A panel computer stands on top of an operator's column and leans back so that it can be read from above.

Datum: the column's axis, at the top face of its steel lid.
- The centre of the screen's back is 11 in front and 108 up. The back leans 41 degrees from the vertical.
- Mount: VESA 100, four M4 threads in a 100 x 100 square.
- The screen is 485 wide, 275 high and 40 deep, and weighs 5.5 kg.
- The lid is 260 wide and 220 deep. A 40 mm cable hole in it, 50 behind the axis, must stay clear.
- The part is welded to the lid; the screen is screwed on afterwards.
- Operators press on the top edge with up to 100 N.
- 60 a year.

A single bend gives both the lean and the foot, so I cut one blank from 6 mm S235 and fold it. The sloping plate is 140 wide, which leaves 20 mm outside the VESA holes. It ends 20 mm above the upper pair.

The foot runs back under the screen and ends 90 mm behind the heel, the sharp corner of the fold. The fold's outside radius of 12 takes 26 mm of that, so 64 mm lie flat on the lid. The screen's weight therefore acts above the foot and hardly tips it. The foot ends 15 in front of the axis, and the cable hole begins 30 behind it.

A press on the top edge acts 280 mm up the slope from the heel: 28 N m, or 33 MPa in a plate of 140 x 6. It stays stiff under a finger.

The four 4.5 mm holes take M4 screws from behind. The lower pair is 64 mm above the foot, which leaves room for a short key. The bracket is painted with the column after welding.

The part in CadQuery (millimetres):

```python
"""Screen bracket. VESA 100.

The origin is on the column's axis at the floor, 1040 below the lid's top face; y runs backward, z up.
"""

import math
import cadquery as cq

CLEAR = {3: 3.4, 4: 4.5, 5: 5.5, 6: 6.6, 8: 9, 10: 11, 12: 13.5}
FRAME_T = 3
COLUMN_TOP = 1037
SCREEN_AT = (-11, 1148)
SCREEN_TILT = 41
SCREEN_BRACKET_T = 6
VESA = 100

TILT = math.radians(SCREEN_TILT)
SIN, COS = math.sin(TILT), math.cos(TILT)
SCREEN_BACK = cq.Plane(origin=(0, *SCREEN_AT), xDir=(1, 0, 0), normal=(0, -COS, SIN))

(y, z), foot = SCREEN_AT, COLUMN_TOP + FRAME_T
top, heel = (y + 70 * SIN, z + 70 * COS), (y - (z - foot) * math.tan(TILT), foot)
t = SCREEN_BRACKET_T
inside = (heel[0] + t * COS / (1 - SIN), foot + t)

part = (
    cq.Workplane("YZ")
    .polyline([
        top,
        heel,
        (heel[0] + 90, foot),
        (heel[0] + 90, foot + t),
        inside,
        (top[0] + t * COS, top[1] - t * SIN),
    ])
    .close()
    .extrude(70, both=True)
)
part = part.edges("|X").edges("<Y").fillet(2 * t)
part = part.edges("|X").edges(cq.selectors.NearestToPointSelector((0, *inside))).fillet(t)

holes = (
    cq.Workplane(SCREEN_BACK)
    .rect(VESA, VESA, forConstruction=True)
    .vertices()
    .circle(CLEAR[4] / 2)
    .extrude(1.5 * SCREEN_BRACKET_T, both=True)
)

result = part.cut(holes)
```
